Front door of a portable station that stores a window cleaning robot. Datum: x from the middle, y rearward from the foot of the front face, z up from the floor.
- Opening: sill at z 46, half width 130 there and 136 at the top, lower corners R22. It runs over the top edge back to y 60.
- The outside continues the housing: front leaning back 1.2°, R22 brow, top at z 340.
- Hinge axis: y 2.9, z 49. Two pins, 2.5 × 30, run in blocks outward from x ±79, 17 mm deep.
- The door opens 101° to the floor. With no floor there, it must stop on the bay's underside, z 54.2, from y 6 rearward.
- A sprung hook, x −4.7 to −0.2 and y 49 to 53.8, reaches up from under the roof to z 339.4 and slides 6 mm to +x. Closing must push it aside.
- A 6 mm cable passes the top rear edge between x −34 and −18.
- A flush trim, 251 × 28 × 1, is centred at z 66.6.
- 30,000 a year, indoor use, worked by hand.

The door has to look like part of the housing and carry its own hinge, catch and stop. I mould it in ABS, 2.5 mm thick in front and about 3.5 on top, with a 0.6 mm gap all round except at the hinge.

The lower edge thickens into a barrel of 2.5 mm radius round the axis. Holes of 2.46 hold 12.7 mm of each pin by a press fit. Beyond x ±78.7 the edge is cut away up to z 52.4, clear of the hinge blocks, and stands 6.4 mm above the sill.

A heel runs along the barrel and hangs 14 mm below the axis. It swings rearward as the door opens, and just past 101° it meets the bay's underside. So the door stops even on a step.

At the top rear edge a slanted cut pushes the hook aside on closing, and the hook then springs behind a ledge at y 54. Beside it, a notch 16 wide passes the cable and takes a finger. The trim lies in a recess 1 deep, which leaves 1.5 mm of wall.

CAD program (build123d, mm):

```python
"""Door."""

import math
from functools import cache
from build123d import *

CUT = Mode.SUBTRACT
DRAFT = 1  # degrees, on moulded walls
SLIM_DRAFT = 0.6  # on deep walls and on faces that run
WIDE_COVE = 1.2


def slope(degrees):
    return math.tan(math.radians(degrees))


WIDTH, DEPTH, HEIGHT, BOTTOM = 300, 210, 340, 10
SKIN, THIN = 2.5, 2  # walls; roof and floor thin toward the rear
LEAN, CHIN_Z, CHIN_Y = 1.2, 32, 27  # the front leans back above its chamfer
BROW_R, NAPE_R, BILGE_R, EDGE_R = 22, 26, 24, 3
SILL_Z, DOOR_HALF, DOOR_TOP_HALF, DOOR_R, DOOR_GAP = 46, 130, 136, 22, 0.6
DOOR_BACK = 60  # how far the door wraps over the top
HINGE_Z = 49
HINGE_R = 2.5
HINGE_PIN_D = 2.5
HINGE_Y = (HINGE_Z - CHIN_Z) * slope(LEAN) + HINGE_R
LUG_X, HINGE_PIN_X, HEEL_L = (79, 110), 66, 14
TRIM_L, TRIM_W, TRIM_T, TRIM_Z = 251, 28, 1, 66.6
CATCH_Y = 54
REAR = Plane(origin=(0, 0, 0), x_dir=(-1, 0, 0), z_dir=(0, 1, 0))
CABLE_SLOT = (18, 34)


def box(x0, x1, y0, y1, r=0, grow=0):
    with BuildSketch() as flat:
        with Locations(((x0 + x1) / 2, (y0 + y1) / 2)):
            Rectangle(abs(x1 - x0) + 2 * grow, abs(y1 - y0) + 2 * grow)
        if r:
            fillet(flat.vertices(), r)
    return flat.sketch


def discs(d, points=((0, 0),)):
    with BuildSketch() as flat:
        with Locations(*points):
            Circle(d / 2)
    return flat.sketch


def oval(length, width, *points):
    with BuildSketch() as flat:
        with Locations(*(points or [(0, 0)])):
            SlotOverall(max(length, width), min(length, width), rotation=90 * (width > length))
    return flat.sketch


def outline(corners, r=0, grow=0):
    """A polygon; a corner's third number is its own radius."""
    clockwise = sum((b[0] - a[0]) * (b[1] + a[1]) for a, b in zip(corners, corners[1:] + corners[:1])) > 0
    with BuildSketch() as flat:
        Polygon(*[c[:2] for c in corners[::-1 if clockwise else 1]], align=None)
        for corner in corners:
            if radius := corner[2] if len(corner) > 2 else r:
                fillet(flat.vertices().sort_by_distance((*corner[:2], 0))[0], radius)
        if grow:
            offset(amount=grow)
    return flat.sketch


def merged(*sketches, less=()):
    with BuildSketch() as flat:
        add(sketches)
        for sketch in less:
            add(sketch, mode=CUT)
    return flat.sketch


def bar(sketch, z0, z1, draft=DRAFT, plane=Plane.XY):
    """The sketch extruded from z0 to z1, narrowing on the way by its draft."""
    with BuildPart() as solid:
        extrude(sketch, amount=abs(z1 - z0), dir=(0, 0, 1), taper=draft)
        if z1 < z0:
            mirror(about=Plane.XY, mode=Mode.REPLACE)
    return plane.offset(z0) * solid.part


def prism(sketch, z0, z1, draft=DRAFT, plane=Plane.XY):
    add(bar(sketch, z0, z1, draft, plane))


def pocket(sketch, z0, z1, draft=DRAFT, plane=Plane.XY):
    add(bar(sketch, z0, z1, draft, plane), mode=CUT)


def holes(d, points, z0, z1, plane=Plane.XY):
    pocket(discs(d, points), z0, z1, 0, plane)


def front_y(z):
    return (z - CHIN_Z) * slope(LEAN)


def side_x(y):
    return WIDTH / 2 - (DEPTH - y) * slope(SLIM_DRAFT)


def floor_z(y, share=1):
    """Top of the shell's floor, or of a share of its thickness."""
    return BOTTOM + share * (THIN + (DEPTH - y) * slope(SLIM_DRAFT))


def roof_z(y, share=1):
    return HEIGHT - share * (THIN + (DEPTH - NAPE_R - y) * slope(SLIM_DRAFT))


@cache
def station_body(share=0):
    """The station's outer shape. With share 1, the room inside it, open to the rear; with less, a body that ends within the walls."""
    wall, back = share * SKIN, DEPTH + 40 * bool(share)
    chin = math.atan2(CHIN_Z - BOTTOM, CHIN_Y)
    chin_z = lambda y: CHIN_Z + wall / math.cos(chin) - y * math.tan(chin)
    toe = (chin_z(0) - floor_z(CHIN_Y, share)) / math.tan(chin)
    brow = front_y(HEIGHT - wall) + wall
    side = [(wall, chin_z(wall)), (brow, roof_z(brow, share), BROW_R - wall), (back, roof_z(back, share), NAPE_R * (not share)), (back, floor_z(back, share)), (toe, floor_z(toe, share))]
    plan = [(s * (side_x(y) - wall), y) for s, y in ((1, -5), (1, back + 5), (-1, back + 5), (-1, -5))]
    with BuildPart() as body:
        prism(outline(side), -WIDTH, WIDTH, 0, Plane.YZ)
        add(bar(outline(plan), 0, HEIGHT + 5, 0), mode=Mode.INTERSECT)
        fillet([e for e in body.edges() if abs(e.center().X) > DOOR_HALF and e.center().Z < CHIN_Z], BILGE_R - wall)
        if share in (0, 1):
            fillet([e for e in body.edges() if abs(e.center().X) > DOOR_HALF and e.center().Z > CHIN_Z + BILGE_R and e.center().Y < BROW_R and e.bounding_box().size.X < EDGE_R], WIDE_COVE if share else EDGE_R)
    return body.part


def door_opening(gap=0):
    top = HEIGHT + 5
    corners = [(DOOR_HALF - gap, SILL_Z + gap, DOOR_R + gap), (DOOR_TOP_HALF - gap, top), (gap - DOOR_TOP_HALF, top), (gap - DOOR_HALF, SILL_Z + gap, DOOR_R + gap)]
    return bar(outline(corners), -5, DOOR_BACK - gap, 0, REAR)


def on_door(z):
    """A plane on the door's face at height z, looking out of it."""
    return Plane(origin=(0, front_y(z), z), x_dir=(1, 0, 0), z_dir=(0, -1, slope(LEAN)))


axis = [(HINGE_Y, HINGE_Z)]
heel = merged(discs(2 * HINGE_R, axis), box(HINGE_Y + 0.4, HINGE_Y + HINGE_R, HINGE_Z - HEEL_L, HINGE_Z))  # meets the bay's underside if no floor is under the open door
catch = outline([(-5, CATCH_Y - 6), (7.5, CATCH_Y - 6), (7.5, DOOR_BACK), (-5.5, DOOR_BACK), (0, CATCH_Y + 1), (0, CATCH_Y), (-5, CATCH_Y)])
notch = box(-CABLE_SLOT[1], -CABLE_SLOT[0], CATCH_Y - 8, DOOR_BACK + 5, 4)  # for a finger and the stowed robot's cable
with BuildPart() as door:
    add(station_body())
    add(door_opening(DOOR_GAP), mode=Mode.INTERSECT)
    add(station_body(1), mode=CUT)
    pocket(merged(box(-1, HINGE_Y, SILL_Z, HINGE_Z), less=[discs(2 * HINGE_R - 0.04, axis)]), -WIDTH, WIDTH, 0, Plane.YZ)
    for side in (1, -1):
        pocket(box(-1, 9, SILL_Z, HINGE_Z + HINGE_R + 0.9), side * (LUG_X[0] - 0.3), side * WIDTH, 0, Plane.YZ)
        prism(heel, 0, side * (LUG_X[0] - 0.3), 0, Plane.YZ)
        holes(HINGE_PIN_D - 0.04, axis, side * HINGE_PIN_X, side * LUG_X[0], Plane.YZ)
    pocket(oval(TRIM_L + 0.6, TRIM_W + 0.6), 1, -TRIM_T, 0, on_door(TRIM_Z))
    pocket(merged(catch, notch), roof_z(0), HEIGHT, 0)

result = door.part
```
